- Insulating body of one phase of an outdoor 24 kV vacuum breaker.
- Heights are from the box's top.
- Interrupter: Ø94 with its silicone jacket, 393 to 577 mm up; only 164 mm of ceramic between live caps. Its grooved Ø30 stem leaves upward to 596 mm.
- Lower conductor: Ø30, axis at 325 mm, from 24 to 114 mm forward. A current transformer seats round it at 112 mm.
- Below the interrupter: a live link sweeping Ø92, and a drive rod Ø64, both fitted from below. A rubber diaphragm, Ø99.5, seals the room at 31 to 41 mm.
- Box: four M10 bolts on a 124 mm square.
- Loads: 500 N lengthwise, 250 N crosswise and 300 N down at 654 mm; 2,000 N upward from the contacts.
- 125 kV impulse; 220 mm of air, 480 mm of creepage; rain.
- 1,800 a year.

With 164 mm of ceramic where air needs 220 mm, the interrupter has to be buried in solid insulation. Epoxy is cast round it by pressure gelation, together with the conductor and four brass inserts.

Seven sheds below the outlet, Ø197 and Ø185 in turn, bring the outside path from conductor to foot above 600 mm. Seven more cover the interrupter. Three fins cross the rear half of the waist.

The room below is formed by a core drawn downward. It tapers from Ø100 to Ø96, which leaves 2 mm round the link, and its wall must be smooth. The creepage there is therefore only 308 mm, short of 480, and relies on the diaphragm keeping the air dry. The conductor's end would trap the core, so a resin rib 36 mm wide fills the space above it.

The line's pull bends the Ø124 trunk just above its 164 mm square foot: 559 N × 616 mm / 109,000 mm³ = 3.2 MPa.

CAD program (CadQuery, mm):

```python
"""Pole housing. Epoxy cast round the interrupter, the lower conductor and four inserts; z = 0 is 209 below the box's top, and forward is -y."""

import math
import cadquery as cq

BOX_TOP = 209
GASKET_T = 2
POLE_BASE, POLE_TOP = BOX_TOP + GASKET_T, 805
POLE_FOOT, POLE_FOOT_H, POLE_FOOT_R, POLE_FOOT_BLEND = 164, 30, 16, 6
POLE_BOLTS = [(x, y) for y in (-62, 62) for x in (-62, 62)]
LOWER_CORE_D, UPPER_CORE_D, CAVITY_D = 124, 127, 96
SHED_STEP, SHED_D = 30, (197, 185)
LOWER_SHEDS = [(259 + k * SHED_STEP, SHED_D[k % 2]) for k in range(7)]
UPPER_SHEDS = [(591 + k * SHED_STEP, SHED_D[1 - k % 2]) for k in range(7)]
WAIST_D, WAIST_Z = 134, 468
FIN_Y, FIN_T, FIN_W, FIN_END_W = (8, 30, 52), 8, 148, 138
OUTLET_Z, OUTLET_D, OUTLET_FACE, OUTLET_BLEND = 534, 70, 112, 14
FOOT_INSERT_D = 18
FOOT_INSERT_H = 25
BOTTLE_D, BOTTLE_BORE, BOTTLE_BOTTOM, BOTTLE_TOP = 88, 76, 602, 786
END_CAP_H, END_CAP_T, END_CAP_HOLE, END_CAP_R = 10, 1.5, 30, 3
BUFFER_LAYER, BUFFER_LAYER_TOP = 3, BOTTLE_TOP - END_CAP_H + END_CAP_T
STEM_D = 24
LINK_T = 8
LINK_BOTTOM = 518
CONDUCTOR_D = 24
CONDUCTOR_HEAD_D = 30
CONDUCTOR_START = 24
CT_SEAT = OUTLET_FACE + GASKET_T  # the conductor's shoulder


def outline(points):
    """A polygon; a third number rounds that corner."""
    wire = cq.Wire.makePolygon([cq.Vector(*p[:2]) for p in points], close=True)
    for radius in sorted({p[2] for p in points if any(p[2:])}):
        corners = [p[:2] for p in points if p[2:] == (radius,)]
        wire = wire.fillet2D(radius, [v for v in wire.Vertices() if any(math.dist(c, (v.X, v.Y)) < 1e-5 for c in corners)])
    return cq.Sketch().face(wire)


def turned(profile, plane="XZ", origin=(0, 0, 0)):
    """Revolves (radius, height) points about the plane's upright axis."""
    workplane = cq.Workplane(plane, origin=origin) if isinstance(plane, str) else cq.Workplane(plane)
    return workplane.placeSketch(outline(profile)).revolve(360, (0, 0, 0), (0, 1, 0))


def sheds(trunk, rows, rise, under, rim=3, root=0):
    """Profile points of sheds (height, diameter) on a trunk, from the lowest up; rise and under are the heights of their two cones."""
    points = []
    for height, diameter in rows:
        low, high = height - rim / 2, height + rim / 2
        points += [(trunk / 2, low - under, root), (diameter / 2, low, rim * 0.45), (diameter / 2, high, rim * 0.45), (trunk / 2, high + rise, root)]
    return points


def collar_profile():
    """The fixed stem above the bottle; a groove keys and seals it in the resin."""
    radius, start = END_CAP_HOLE / 2, BOTTLE_TOP
    return [(radius, start + 3), (STEM_D / 2, start + 4), (STEM_D / 2, start + 10), (radius, start + 11), (radius, POLE_TOP)]


def insert_profile():
    radius = FOOT_INSERT_D / 2
    return [(0, 0), (radius, 0), (radius, 12), (radius - 1.5, 12), (radius - 1.5, 18), (radius, 18), (radius, FOOT_INSERT_H), (0, FOOT_INSERT_H)]


def conductor_profile():
    head, shank = CONDUCTOR_HEAD_D / 2, CONDUCTOR_D / 2
    key = [(head, 74), (shank, 77), (shank, 87), (head, 90)]
    return [(0, 0), (head, 0), *key, (head, CT_SEAT), (0, CT_SEAT)]


foot_top, waist_top, skirt = POLE_BASE + POLE_FOOT_H, UPPER_SHEDS[0][0], LOWER_CORE_D / 2 + POLE_FOOT_BLEND + 1
lower, upper = sheds(LOWER_CORE_D, LOWER_SHEDS, 6, 1.5, root=3), sheds(UPPER_CORE_D, UPPER_SHEDS, 6, 1.5, root=3)
waist = [(LOWER_CORE_D / 2, WAIST_Z - 4), (WAIST_D / 2, WAIST_Z, 2), (WAIST_D / 2, waist_top - 3)]
outlet = cq.Plane(origin=(0, 0, OUTLET_Z), xDir=(1, 0, 0), normal=(0, 0, -1))

fin = (
    cq.Workplane("XZ")
    .moveTo(-FIN_END_W / 2, WAIST_Z + 2)
    .threePointArc((-FIN_W / 2, OUTLET_Z), (-FIN_END_W / 2, waist_top))
    .lineTo(FIN_END_W / 2, waist_top)
    .threePointArc((FIN_W / 2, OUTLET_Z), (FIN_END_W / 2, WAIST_Z + 2))
    .close()
    .extrude(FIN_T / 2, both=True)
    .edges("%CIRCLE")
    .fillet(3)
)

piece = (
    cq.Workplane("XY", origin=(0, 0, POLE_BASE))
    .box(POLE_FOOT, POLE_FOOT, POLE_FOOT_H, centered=(True, True, False))
    .edges("|Z")
    .fillet(POLE_FOOT_R)
    .faces(">Z")
    .edges()
    .fillet(5)
)
piece = piece.union(turned([(0, foot_top - 1), (skirt, foot_top - 1), (skirt, foot_top), (LOWER_CORE_D / 2, foot_top, POLE_FOOT_BLEND), *lower, *waist, *upper[1:], (UPPER_CORE_D / 2, POLE_TOP, 12), (0, POLE_TOP)]))
piece = piece.union(turned([(0, 42), (OUTLET_D / 2 + OUTLET_BLEND, 42), (OUTLET_D / 2 + 1, WAIST_D / 2 + 8, 2 * OUTLET_BLEND), (OUTLET_D / 2, OUTLET_FACE, 3), (0, OUTLET_FACE)], outlet))
for y in FIN_Y:
    piece = piece.union(fin.translate((0, y, 0)))

bore, ledge, jacket = CAVITY_D / 2, BOTTLE_BORE / 2 + 2, BOTTLE_D / 2 + BUFFER_LAYER
piece = piece.cut(turned([
    (0, POLE_BASE), (bore + 2, POLE_BASE), (bore, BOTTLE_BOTTOM - 12, 6), (ledge, BOTTLE_BOTTOM - 12), (ledge, BOTTLE_BOTTOM), (jacket, BOTTLE_BOTTOM),
    (jacket, BUFFER_LAYER_TOP), (BOTTLE_BORE / 2, BUFFER_LAYER_TOP, END_CAP_R), (BOTTLE_BORE / 2, BOTTLE_TOP, END_CAP_R + END_CAP_T),
    (END_CAP_HOLE / 2, BOTTLE_TOP), *collar_profile(), (0, POLE_TOP),
]))

rib = bore + 2 - CONDUCTOR_START  # runs up from the conductor's head, so that the core draws out past it
rib_bottom = LINK_BOTTOM + LINK_T + 2
piece = piece.union(
    cq.Workplane("XY", origin=(0, -CONDUCTOR_START - rib / 2, rib_bottom))
    .box(CONDUCTOR_HEAD_D + 6, rib, BOTTLE_BOTTOM - rib_bottom, centered=(True, True, False))
)
piece = piece.cut(turned(conductor_profile(), outlet))
for x, y in POLE_BOLTS:
    piece = piece.cut(turned(insert_profile(), origin=(x, y, BOX_TOP)))

result = piece
```
